Unused card slots in a server case need closing, but exhaust air must still get out through them. Eight go in each case, 24,000 a year, and users take them out and put them back by hand.

Take the datum where the cover's outer face meets the top ledge it rests on. The cover stands inside a flat frame, over a window 12.5 mm wide that runs from 9.5 to 105.5 mm below the ledge. Slots are 20.32 mm apart. The ledge extends 15 mm outward from the frame's face, with an M3 thread 9.2 mm left of the slot's middle and 5.1 mm out.

At the foot, a strap 2 mm high, centred 112.5 mm below the ledge, leaves a gap 1.2 mm deep and about 13 mm wide. The case floor is 120.5 mm below the ledge. The frame also takes standard full-height PCIe brackets.

The frame already suits PCIe brackets, so the cover copies their outline: 18.42 mm wide, 120 mm long, with a 10.2 mm tip that drops behind the strap. At 24,000 a year a progressive die pays, and the shape is kept to one bend.

I use 0.8 mm galvanised DX51D, which leaves 0.4 mm of play in the 1.2 mm gap.

The top tab is 19 mm wide, so neighbours stay 1.3 mm apart. It reaches 10.6 mm out over the ledge. Its screw notch is 4.4 mm wide and open at the side.

For air there are 60 holes of 3.4 mm in three staggered columns, all within the window. They open 60 × 9.1 = 545 mm², about 45% of it, and the webs between holes stay above 1.2 mm, more than the sheet's thickness.

CAD program (FreeCAD, mm):

```python
"""Slot cover. The origin lies where the outer face meets the underside of the tab."""

import math

import FreeCAD as App
import Part
from FreeCAD import Vector

# sheet; every bend has an inside radius of one thickness
COVER_T, COVER_W, COVER_L = 0.8, 18.42, 120
TIP_W, TIP_L, TIP_TAPER = 10.2, 7.3, 4
TAB_X, TAB_L = (-12, 7), 10.6
NOTCH_W, NOTCH_AT = 4.4, (-9.2, -5.1)
PERF_D, PERF_PITCH, PERF_ROWS, PERF_TOP = 3.4, (4, 4.7), 20, -12
COVER_HOLES = [(i * PERF_PITCH[0], PERF_TOP - (k + abs(i) / 2) * PERF_PITCH[1]) for i in (-1, 0, 1) for k in range(PERF_ROWS)]

t, w = COVER_T, COVER_W / 2
shoulder = TIP_L - COVER_L

outline = [
    (-w, -2), (-w, shoulder + TIP_TAPER), (-TIP_W / 2, shoulder), (-TIP_W / 2, -COVER_L),
    (TIP_W / 2, -COVER_L), (TIP_W / 2, shoulder), (w, shoulder + TIP_TAPER), (w, -4), (TAB_X[1], -2),
]
plate = Part.Face(Part.makePolygon([Vector(x, 0, z) for x, z in outline + outline[:1]])).extrude(Vector(0, t, 0))
plate = plate.cut([Part.makeCylinder(PERF_D / 2, t, Vector(x, 0, z), Vector(0, 1, 0)) for x, z in COVER_HOLES])

inner_mid = -t + t * math.sqrt(0.5)
outer_mid = -t + 2 * t * math.sqrt(0.5)
bend = Part.Face(Part.Wire([
    Part.makePolygon([Vector(-w, -t, t), Vector(-w, -TAB_L, t), Vector(-w, -TAB_L, 0), Vector(-w, -t, 0)]),
    Part.Arc(Vector(-w, -t, 0), Vector(-w, inner_mid, inner_mid), Vector(-w, 0, -t)).toShape(),
    Part.makePolygon([Vector(-w, 0, -t), Vector(-w, 0, -2), Vector(-w, t, -2), Vector(-w, t, -t)]),
    Part.Arc(Vector(-w, t, -t), Vector(-w, outer_mid, outer_mid), Vector(-w, -t, t)).toShape(),
])).extrude(Vector(TAB_X[1] + w, 0, 0))

tab = Part.makeBox(TAB_X[1] - TAB_X[0], TAB_L - 1.5, t, Vector(TAB_X[0], -TAB_L, 0))

# the notch is open at the left side of the tab
nx, ny = NOTCH_AT
r = NOTCH_W / 2
notch = Part.Face(Part.Wire([
    Part.makePolygon([Vector(nx, ny + r, 0), Vector(TAB_X[0], ny + r, 0), Vector(TAB_X[0], ny - r, 0), Vector(nx, ny - r, 0)]),
    Part.Arc(Vector(nx, ny - r, 0), Vector(nx + r, ny, 0), Vector(nx, ny + r, 0)).toShape(),
])).extrude(Vector(0, 0, t))

result = plate.multiFuse([bend, tab]).removeSplitter().cut(notch).removeSplitter()
Part.show(result)
```
